In the elbow of a robot arm, a crossed roller bearing of 45 × 70 × 10 mm lies flush in the face of the elbow block, and its outer ring, which begins at 56 mm diameter, must be clamped there. The clamping part also holds a 55 × 63 × 4 mm lip seal, which keeps water out to IP65. All sizes are on the joint's axis, from the block's face. The block offers six M4 threads on an 80 mm circle, and its round end is 92 mm across. The neighbouring link turns past 6 mm off the face. When the turret starts or stops, up to 85 Nm tries to tilt the bearing. Yearly need: 60.

The clamp must press on the bearing and not just on the block, whatever the tolerances. I turn a ring from 6061 tube with a 69.5 mm nose that stands 0.2 mm proud. The nose meets the outer ring, and the flange around it starts 0.2 mm off the block. The screws pull 5.25 mm outside the nose, though, and twist the ring. At 0.9 kN each they turn it by 12 × 6 × 900 × 5.25/(2π × 69,000 × 4.8³ × ln(92/63)) = 0.019 rad, which over 11 mm brings its rim down onto the block. From there on the rim takes half of what is added, and the nose the other half. Of 2.5 kN a screw, about 0.9 + 0.5 × 1.6 = 1.7 kN reaches the bearing, so the block does take a share, but the screws always draw on the bearing.

The ring is 5 mm thick. That houses the 4 mm seal in its 63 mm bore and leaves 1 mm to the turning link. The screw heads must therefore lie flush, so the six holes are countersunk. About 2.6 mm of metal remains below each cone. The seal closes only the bore, so the gap under the flange is filled with liquid sealant, kept off the nose, and the screws are set in sealing thread locker.

Tilting puts at most 4 × 85/(6 × 0.08) = 710 N on one screw, well below the 1.7 kN with which each M4, tightened to 2.5 kN or so, holds the bearing. The outside is 92 mm, level with the end of the block.

CAD program (build123d, mm):

```python
"""Elbow ring."""

import math
from collections import namedtuple
from functools import cache
from build123d import *

CLEARANCE = {2: 2.4, 3: 3.4, 4: 4.5, 5: 5.5, 6: 6.6, 8: 9, 16: 17}
SUNK_HEAD = 2.24  # ISO 10642, times the thread's diameter
LEAD_IN = 0.4
NIP = 0.2  # the gap beside a clamped bearing ring, so that the screws draw on the ring at every tolerance


def around(circle, count, start=0, at=(0, 0)):
    """Points evenly spaced on a circle of that diameter."""
    return [polar(circle / 2, start + 360 * k / count, at) for k in range(count)]


def polar(radius, angle, at=(0, 0)):
    return at[0] + radius * math.cos(math.radians(angle)), at[1] + radius * math.sin(math.radians(angle))


Joint = namedtuple("Joint", "left right bore race race_w seal ring_d ring_screws spline_d spline_w spline_screws spline_m cup_d cup_l cup_boss cup_bore cup_screws cup_m cup_screw_l "
                            "hub_screws hub_m pins pin_d wire_bore motor_at motor_screws post_at")
ELBOW = Joint(left=-34, right=34, bore=45, race=70, race_w=10, seal=55, ring_d=92, ring_screws=around(80, 6), spline_d=85, spline_w=14, spline_screws=around(75, 12, 15), spline_m=4,
              cup_d=62, cup_l=37, cup_boss=40, cup_bore=20, cup_screws=around(30, 8, 22.5), cup_m=6, cup_screw_l=16,
              hub_screws=around(36, 4, 45), hub_m=5, pins=around(35, 4), pin_d=5, wire_bore=14, motor_at=(71, 0), motor_screws=around(36, 4, 45), post_at=(52, -29))
RING_T = 5


def outline(points, radius=0):
    """A polygon with round corners; a third number in a point is that corner's own radius."""
    spots = [Vector(p[0], p[1]) for p in points]
    turns = []
    for k, here in enumerate(spots):
        r = points[k][2] if len(points[k]) > 2 else radius
        back, on = (spots[k - 1] - here).normalized(), (spots[(k + 1) % len(spots)] - here).normalized()
        half = math.radians(back.get_angle(on)) / 2
        turns.append([here + back * r / math.tan(half), here + (back + on).normalized() * (r / math.sin(half) - r), here + on * r / math.tan(half)] if r else [here])
    if sum(a.cross(b).Z for a, b in zip(spots, spots[1:] + spots[:1])) < 0:
        turns = [turn[::-1] for turn in turns[::-1]]
    return closed(turns)


def closed(turns):
    """The face within corners (one point) and arcs (three points), joined by straight lines."""
    edges = []
    for turn, following in zip(turns, turns[1:] + turns[:1]):
        if len(turn) == 3:
            edges.append(Edge.make_three_point_arc(*turn))
        if (Vector(turn[-1]) - Vector(following[0])).length > 1e-6:
            edges.append(Edge.make_line(turn[-1], following[0]))
    return Sketch([Face(Wire(edges))])


def spun(profile, mode=Mode.ADD):
    """A body of revolution about Z from (radius, z) or (radius, z, corner radius)."""
    return revolve(Plane.XZ * outline(profile), Axis.Z, mode=mode)


def turned(outside, inside=None, lead=LEAD_IN):
    """A turned body. Outside and bore read z, diameter, z, diameter, ... z; every outer corner gets a lead-in, unless an edge beside it is short."""
    def stairs(row):
        return [(row[k] / 2, row[k + step]) for k in range(1, len(row), 2) for step in (-1, 1)]

    spots = [Vector(p) for p in stairs(outside) + (stairs(inside)[::-1] if inside else [(0, outside[-1]), (0, outside[0])])]
    profile = []
    for k, here in enumerate(spots):
        back, on = spots[k - 1] - here, spots[(k + 1) % len(spots)] - here
        if lead and here.X > 0 and on.cross(back).Z > 0 and min(back.length, on.length) > 3.5 * lead:
            profile += [here + back.normalized() * lead, here + on.normalized() * lead]
        else:
            profile.append(here)
    spun([(p.X, p.Y) for p in profile])


def sunk(profile, points, z, depth, on):
    """Holes of that (radius, depth) profile, from the face at z toward the sign of depth."""
    tool = Solid.revolve((Plane.XZ * outline([(r, math.copysign(1, depth) * h) for r, h in profile])).face(), 360, Axis.Z)
    add([on.location * Pos(x, y, z) * tool for x, y in points], mode=Mode.SUBTRACT)


def countersunk(m, points, z, depth, on=Plane.XY):
    head, hole = SUNK_HEAD * m / 2, CLEARANCE[m] / 2
    sunk([(0, 0), (head, 0), (hole, head - hole), (hole, abs(depth)), (0, abs(depth))], points, z, depth, on)


def bearing_ring(joint):
    with BuildPart() as part:
        turned([0, joint.race - 0.5, NIP, joint.ring_d, RING_T], [0, joint.seal + 8, RING_T])
        countersunk(4, joint.ring_screws, RING_T, -RING_T)
    return part.part


@cache
def make_elbow_ring():
    return bearing_ring(ELBOW)


result = make_elbow_ring()
```
